- Datum: the shaft's lower end; heights upward.
- The shaft carries one propeller and its gear wheel on a small quadcopter, at about 5,350 rpm.
- Ball bearings with 2 mm bores at 1.5 to 4.0 and 11.9 to 14.4. The shaft must slide into them by hand.
- A DIN 6799 clip of size 1.5, 0.4 mm thick, takes the thrust. Its top face is at 1.35, below the lower bearing.
- Plastic wheel: 2.02 mm bore, hub from 14.4 to 19.8, pressed on from above before the shaft goes into its bearings.
- Propeller: 2.07 mm bore from 27.0 up to 37, held by a 1.2 mm cross screw at 33.6.
- Loads: 0.53 N thrust, 10 mN m peak torque, and 25 N sideways at 33.6 in a crash.
- Outdoor use in dry weather; 200,000 a year.

The crash sets the material. 25 N acts 20.45 mm above the middle of the upper bearing, so a 1.99 mm shaft sees 25 × 20.45 / 0.774 = 660 MPa. Stainless 420, hardened, carries that and resists rust.

At 200,000 a year the 37 mm blank is cut, pointed and knurled on a cold header. Grooving, cross-drilling, hardening and grinding follow.

The journals are ground to 1.99 mm, a slip fit in the bearings. From 15.1 to 19.5 a knurl of 2.2 mm bites into the wheel's bore and carries the torque. It lies above the upper bearing, so wheel and shaft drop in together from above.

The clip's groove, 1.5 mm across and 0.5 mm wide, lies below the lower bearing, where a side load causes no bending.

A 1.25 mm cross hole takes the propeller's screw. Peak torque puts 10 / 1.99 = 5 N on each side of it, so the screw drives the propeller as well as holding it on.

CAD program (build123d, mm):

```python
"""Rotor shaft."""

from build123d import *

HUB_SCREW = (1.2, 7, 0.9, 1.4)
TUBE_BOTTOM = 17.7
SHAFT_Z, SHAFT_L, SHAFT_D, KNURL_D, KNURL = 16.2, 37, 1.99, 2.2, (31.3, 35.7)  # journals 2 f6, a slip fit in the bearings
END_PLAY, CLIP_T, GROOVE_D, GROOVE_W = 0.15, 0.4, 1.5, 0.5  # for DIN 6799
CLIP_Z = TUBE_BOTTOM - END_PLAY - CLIP_T
HUB_Z = 51.5
CROSS_Z = -1.7


def rounded(corners):
    """A face through corners (x, y) or (x, y, radius)."""
    with BuildSketch() as face:
        Polygon(*[c[:2] for c in corners], align=None)
        for x, y, *radius in corners:
            if radius:
                fillet(face.vertices().sort_by_distance((x, y, 0))[0], radius[0])
    return face.sketch


def turned(profile):
    """A solid about Z from corners (radius, z) or (radius, z, edge radius)."""
    with BuildPart() as solid:
        with BuildSketch(Plane.XZ):
            add(rounded(profile))
        revolve(axis=Axis.Z)
    return solid.part


def shaft_profile(journal, groove=True):
    r, knurl, low, high = journal / 2, KNURL_D / 2, KNURL[0] - SHAFT_Z, KNURL[1] - SHAFT_Z
    top = CLIP_Z + CLIP_T - SHAFT_Z
    cut = [(r, top - GROOVE_W), (GROOVE_D / 2, top - GROOVE_W), (GROOVE_D / 2, top), (r, top)] * groove
    return [(0, 0), (r - 0.2, 0), (r, 0.2), *cut, (r, low), (knurl, low), (knurl, high), (r, high), (r, SHAFT_L - 0.3), (r - 0.2, SHAFT_L), (0, SHAFT_L)]


with BuildPart() as shaft:
    add(turned(shaft_profile(SHAFT_D)))
    with Locations((0, 0, HUB_Z + CROSS_Z - SHAFT_Z)):
        Cylinder((HUB_SCREW[0] + 0.05) / 2, 4, rotation=(90, 0, 0), mode=Mode.SUBTRACT)

result = shaft.part
```
